- Fixed half of a drone's plug-in arm joint. It also carries the arm's bending to the inner frame.
- Datum: the face that meets the arm's flange; distances run inward.
- Arm plug: 31.94 mm across, 41 mm deep, with a 3 mm key pin at 8 mm.
- Hand collar: M42 x 1.5 thread from 1.5 to 11 mm, then a plain 42.4 mm mouth to 13.5 mm, where rain must be sealed out.
- Plastic stub of the hull: ends at 15 mm, bored 38.5 mm for 30 mm. Four 2.8 mm screw holes at 26 mm, a quarter turn apart, the first 45 degrees from the key.
- Frame block: bore 33.55 mm, from 161 to 196 mm. A 2.5 mm pin enters from above at 190.5 mm; the key points up on three arms and down on the other three, so the pin needs a hole on either side.
- Contact carrier: disc of 31.5 x 6 mm, front at 43 mm, held by a 2.5 mm pin. Its wires run on to the frame.
- Load: 90 N upward, 441 mm outside the face.
- Made for 300 joints a year.

The plastic stub is too soft to hold the arm, so the socket goes on through it to the frame block, 196 mm in one piece. Bending peaks at the block's mouth: 90 x (441 + 161) = 54 N m. A 33.5 mm spar with a 31 mm bore has 985 mm³, so 55 MPa against 275 for 6061-T6, and the wires pass inside.

Everything is round about one axis, so it is turned from bar, with slot and cross holes milled after. The arm's end is bored 32 H7, 49 mm deep. The step at its bottom is the carrier's stop.

A 42 mm shoulder stops against the stub. Behind it an 18 mm seat of 38.2 mm is bonded, and four M2.5 screws pin it. A groove behind the thread takes an O-ring that seals in the collar's mouth. A 3.1 mm slot takes the key pin, so the arm can't twist.

The part in CadQuery (millimetres):

```python
"""Arm socket.

The face that meets the arm's flange is z = 0. z points outward along the arm, so distances inward are negative; the key is on +X.
STUB_END, SOCKET_IN, SOCKET_STEP, SOCKET_FACE, THREAD_END, SEAL_X, KEY_X and STUB_PIN_X count from the drone's centre, 309 mm inward of that face.
ROOT_PIN_X counts from the socket's inner end.
"""

import cadquery as cq

STUB_END = 294
SOCKET_IN, SOCKET_STEP, SOCKET_FACE, SOCKET_D = 113, 260, 309, 38.2
SPAR_D, SPAR_BORE, SOCKET_NECK_D, SOCKET_SEAT_L = 33.5, 31, 35, 18
THREAD_D = 42
THREAD_END = 307
SOCKET_NOSE_D = 39.6
SPIGOT_D = 32
SEAL_X = 296.4
SEAL_W = 2.2
SEAL_ROOT = 40
KEY_X = 301
KEY_SLOT = 3.1
STUB_PIN_X = 283
PIN_ANGLES = (45, 135, 225, 315)
CARRIER_L = 6
SPRING_PIN = 2.5
ROOT_PIN_X = 5.5


def radial(angle, radius, z=0):
    """z outward from the axis."""
    return cq.Workplane("XY").transformed(rotate=(0, 0, angle)).transformed(offset=(radius, 0, z), rotate=(0, 90, 0))


SOCKET_SHANK = [(d, x - SOCKET_FACE) for d, x in [(SPAR_D - 1, SOCKET_IN), (SPAR_D, SOCKET_IN + 1), (SPAR_D, SOCKET_STEP - 6), (SOCKET_NECK_D, SOCKET_STEP - 2),
                                                  (SOCKET_NECK_D, STUB_END - SOCKET_SEAT_L - 3), (SOCKET_D, STUB_END - SOCKET_SEAT_L), (SOCKET_D, STUB_END), (THREAD_D, STUB_END)]]
SOCKET_HEAD = [(THREAD_D, THREAD_END - SOCKET_FACE - 1), (SOCKET_NOSE_D, THREAD_END - SOCKET_FACE), (SOCKET_NOSE_D, -0.6), (SOCKET_NOSE_D - 1.2, 0)]
SOCKET_INSIDE = [(SPIGOT_D + 1.2, 0), (SPIGOT_D, -1.5), (SPIGOT_D, SOCKET_STEP - SOCKET_FACE), (SPAR_BORE, SOCKET_STEP - SOCKET_FACE), (SPAR_BORE, SOCKET_IN - SOCKET_FACE)]
SOCKET_PINS = [radial(0, SOCKET_NECK_D / 2, SOCKET_STEP + CARRIER_L / 2 - SOCKET_FACE), *(radial(a, SPAR_D / 2, SOCKET_IN + ROOT_PIN_X - SOCKET_FACE) for a in (0, 180))]

socket = (
    cq.Workplane("XZ")
    .polyline([(d / 2, z) for d, z in SOCKET_SHANK + SOCKET_HEAD + SOCKET_INSIDE])
    .close()
    .revolve(360, (0, 0, 0), (0, 1, 0))
)

# O-ring groove
groove = (
    cq.Workplane("XZ")
    .center(SEAL_ROOT / 2, SEAL_X - SOCKET_FACE)
    .rect(3, SEAL_W, centered=(False, True))
    .revolve(360, (-SEAL_ROOT / 2, 0, 0), (-SEAL_ROOT / 2, 1, 0))
)
socket = socket.cut(groove)

for pin in SOCKET_PINS:
    socket = socket.cut(pin.circle(SPRING_PIN / 2).extrude(-5))

# key slot
key_slot = cq.Workplane("YZ").slot2D(2 * (SOCKET_FACE - KEY_X + 1) + KEY_SLOT, KEY_SLOT, 90).extrude(THREAD_D)
socket = socket.cut(key_slot)

for a in PIN_ANGLES:
    socket = socket.cut(radial(a, SOCKET_D / 2, STUB_PIN_X - SOCKET_FACE).circle(1.25).extrude(-5))  # M2.5

result = socket
```
